A drone's battery hatch is a 1.2 mm ABS sheet, stiffened by two 5 mm square tubes glued under it, 22 mm each side of the centreline. Near its rear end a turning catch presses down on the middle of the sheet with 15 N, over a patch 18 mm wide. The sheet dishes there. Design the piece that backs it between the tubes.

The sheet has two holes for it, 13 mm each side of the centreline, for 2.2 x 6.5 mm tapping screws from above. Take the underside of the sheet as datum. The hatch is opened at every battery change, often with cold hands, so nothing should snag the pack's leads. 300 a year.

The tubes leave 39 mm between their faces. A rib of 38.5 mm fills that with 0.25 mm to spare at each end. I make it 5 mm deep, level with the tubes, and 2.4 mm thick. If the rib alone had to carry 15 N across 39 mm, the moment would be 146 N mm on a section modulus of 10 mm³, or 15 MPa. Nylon takes that easily, and the sheet helps.

Each screw gets a round boss of 5.6 mm with a 1.8 mm pilot hole. After the sheet, 5.3 mm of screw is left, so the bosses are 5.5 mm deep and the tip stays inside, away from the leads.

Printed in PA12 powder, rib and bosses are one piece with no tool.

The model, in build123d:

```python
"""Hatch block. Between the stiffeners; it backs the hatch where the catch bears."""

from build123d import *

DOWN = (Align.CENTER, Align.CENTER, Align.MAX)
FRAME_H = 5.5
PILOT = 1.8
BOSS = 5.6
HATCH_SCREWS = [(32, -329), (46, -26), (13, 49)]
STIFFENER = (5, 4, 380)
STIFFENER_X = 22

x = HATCH_SCREWS[2][0]
with BuildPart() as block:
    Box(2 * STIFFENER_X - STIFFENER[0] - 0.5, 2.4, STIFFENER[0], align=DOWN)
    with GridLocations(2 * x, 0, 2, 1):
        Cylinder(BOSS / 2, FRAME_H, align=DOWN)
        Hole(PILOT / 2, FRAME_H)

result = block.part
```
